On a drilling unit, two M8 threaded rods move up and down with the quill, and a bridge between them has to push on a hydraulic feed check. Seen from above, with the quill's axis as datum and Y to the rear, the rods stand at X ±24, Y 64. The check's 10 mm plunger stands midway between them and takes up to 1.6 kN. The barrel's rear face is at Y 52, and the bridge runs close behind it over 100 mm of travel. The same piece must trip two inductive switches, one above the other, whose 8 mm wide faces look rearward from X 42, Y 60. Their range is 2 mm. Oil mist is present. The bridge's height on the rods must be adjustable. Four a year.

One flat plate does both jobs. It is laser-cut from 10 mm S235 and zinc plated, which the inductive switches can see.

The plunger pushes midway between rods 48 mm apart, so 1.6 kN gives 1,600 x 48/4 = 19 N m. The plate is 25 mm deep from front to back, with a section modulus of 417 mm³, and the stress is about 46 MPa. The plunger lies in line with both rods, so the push doesn't tilt the plate.

The front edge is at Y 55, 3 mm behind the barrel. At the right end a tab reaches from X 34 to 48 with its front edge stepped back to Y 61. It passes the switches at 1 mm and covers their full width. Two 9 mm holes slide over the rods, where nuts above and below set the height. Corners are rounded to 2 mm.

The part in OpenSCAD (millimetres):

```openscad
// Striker. It bridges both rods and meets the feed check; its tab passes 1 mm off the stroke switches.

$fn = 96;
eps = 0.01;

CLEAR_8 = 9;  // ISO 273

RODS = [[24, 64, 0], [-24, 64, 0]];  // behind the quill
STRIKER_T = 10;
CORNER_R = 2;

module holes(points, diameter, depth) {
    for (p = points)
        translate([p[0], p[1], p[2] - eps])
            cylinder(d = diameter, h = depth + 2 * eps);
}

// Rounds inner and outer corners alike.
module fillet(r) {
    offset(r = r) offset(r = -2 * r) offset(delta = r) children();
}

module striker() {
    difference() {
        linear_extrude(height = STRIKER_T)
            fillet(CORNER_R)
                polygon([[-34, 55], [34, 55], [34, 61], [48, 61], [48, 80], [-34, 80]]);
        holes(RODS, CLEAR_8, STRIKER_T);
    }
}

striker();
```
